- Job: the seat under a motor's lifting eye, where it passes through the outer skin.
- The eye is a DIN 580 M12 eye bolt with a 30 mm collar. It screws into a T-nut held in a slot in the steel laminations below.
- The slot's mouth is 14 mm wide, centred under the bolt.
- Datum: top of the laminations. The 3 mm steel skin lies on it, with a round opening of 44.4 mm centred on the bolt.
- The collar must seat on solid metal, at or slightly above the skin.
- Lifting load: 2,000 N straight up, plus the bolt's tightening force.
- The opening must end up closed against coolant.
- Quantity: 1,000 a year.

This is a packing piece between collar and laminations. Lifting pull goes from the bolt to the T-nut and the laminations; the boss takes only the clamping force. A plain disc is enough, laser cut from 4 mm S235 so that it welds to the skin.

- The 44 mm outside leaves 0.2 mm all round in the opening, a gap that one weld bead closes against coolant.
- It also reaches 15 mm beyond the 14 mm slot mouth on each side, so the clamping force lands on the laminations.
- At 4 mm thick it stands 1 mm above the skin. The bead can stay below the collar's seat.
- The 13.5 mm hole is the normal clearance for M12 and lets the bolt find the nut.

The part in CadQuery (millimetres):

```python
"""Eye boss."""

import cadquery as cq

CLEAR = {3: 3.4, 4: 4.5, 5: 5.5, 6: 6.6, 8: 9, 10: 11, 12: 13.5, 16: 17}
EYE_THREAD = 12
BOSS, BOSS_SHEET = 44, 4

result = (
    cq.Workplane("XY")
    .circle(BOSS / 2)
    .circle(CLEAR[EYE_THREAD] / 2)
    .extrude(BOSS_SHEET)
)
```
